This is the first gear on a toy-size motor that drives a robot mop.

- Motor shaft: 2 mm, with a flat 0.5 mm from its axis. From the motor's face, the flat starts at 3.95 mm and the shaft ends at 10 mm.
- Mating wheel: nylon, 52 teeth, module 0.8, 20° pressure angle, profile shift -0.3, at 26 mm centre distance. Its teeth lie between 4.7 and 8.7 mm from the motor's face.
- Reduction: 4:1.
- Housing roof at 10.9 mm.
- 4,800 rpm for hours at a time; 7.5 mN m when the motor stalls. Greased, indoors.
- It must stay on the shaft without glue or a screw.
- Quantity: 100,000 a year.

A 4:1 reduction from 52 teeth needs 13. An unshifted 13-tooth gear would be undercut at the root, so I shift the profile by +0.3. That matches the wheel's -0.3 and keeps the 26 mm centres.

The wheel is nylon, so the pinion is acetal; unlike plastics wear each other less. Moulding gives finished teeth in one shot.

The bore is D-shaped and 0.04 mm tight. The press holds the gear on, and the flat takes the torque. At the root circle, 8.9 mm across, about 3.5 mm of plastic is left round the bore, so the press won't split it.

I make it 5.5 mm long. Pushed down to the flat's shoulder it covers the wheel's 4 mm face with 0.75 mm to spare at each end, so small errors in height cost no contact. Each tooth is thinned by 0.08 mm for backlash.

CAD program (CadQuery, mm):

```python
"""Motor pinion; z = 0 is its end toward the motor, 3.95 mm from the motor's face."""

import math
import cadquery as cq

PRESS = 0.04  # interference of a hub or pin
MODULE = 0.8
PINION_TEETH = 13
SHIFT = 0.3
TOOTH_ROOT_R = 0.2
THINNING = 0.08  # off each tooth, for backlash
PRESSURE_ANGLE = 20
PINION_FACE = 5.5
MOTOR_SHAFT = (2, 10)
MOTOR_FLAT = 0.5  # the shaft's flat, from its axis


def flank(module, teeth, shift, thinning=THINNING):
    """One involute flank of a tooth on +x, from the root circle to the tip, as (radius, angle in radians)."""
    alpha, pitch_r = math.radians(PRESSURE_ANGLE), module * teeth / 2
    base, root, tip = pitch_r * math.cos(alpha), pitch_r - (1.25 - shift) * module, pitch_r + (1 + shift) * module
    at_base = (math.pi / 2 + 2 * shift * math.tan(alpha) - thinning / module) / teeth + math.tan(alpha) - alpha
    radii = [base + (tip - base) * share for share in (0, 0.1, 0.35, 0.65, 1)]
    points = [(r, at_base - math.tan(math.acos(base / r)) + math.acos(base / r)) for r in radii]
    return [(root, points[0][1]), *points]


def polar(r, angle):
    return r * math.cos(angle), r * math.sin(angle)


def spur(teeth, shift, height, module=MODULE):
    """A spur gear standing on z = 0, with a tooth on +x."""
    side, step = flank(module, teeth, shift), 2 * math.pi / teeth
    root_r = side[0][0]
    outline = cq.Workplane("XY")
    for k in range(teeth):
        up = [polar(r, k * step - a) for r, a in side]
        down = [polar(r, k * step + a) for r, a in reversed(side)]
        outline = outline.lineTo(*up[0]) if k else outline.moveTo(*up[0])
        outline = (
            outline.lineTo(*up[1])
            .spline(up[2:], includeCurrent=True)
            .lineTo(*down[0])
            .spline(down[1:-1], includeCurrent=True)
            .lineTo(*down[-1])
        )
    return (
        outline.close()
        .extrude(height)
        .edges("|Z")
        .filter(lambda e: math.hypot(e.Center().x, e.Center().y) < root_r + 0.01)
        .fillet(TOOTH_ROOT_R)
    )


def shaft_hole(d, low, high):
    """A bore with a lead-in at both ends."""
    r = d / 2
    return (
        cq.Workplane("XZ")
        .polyline([(0, low), (r + 0.25, low), (r, low + 0.3), (r, high - 0.3), (r + 0.25, high), (0, high)])
        .close()
        .revolve(360, (0, 0, 0), (0, 1, 0))
    )


flat = (
    cq.Workplane("XY")
    .box(MOTOR_SHAFT[0], 2 * MOTOR_SHAFT[0], PINION_FACE, centered=(False, True, False))
    .translate((MOTOR_FLAT, 0, 0))
)
bore = shaft_hole(MOTOR_SHAFT[0] - PRESS, 0, PINION_FACE).cut(flat)

result = spur(PINION_TEETH, SHIFT, PINION_FACE).cut(bore)
```
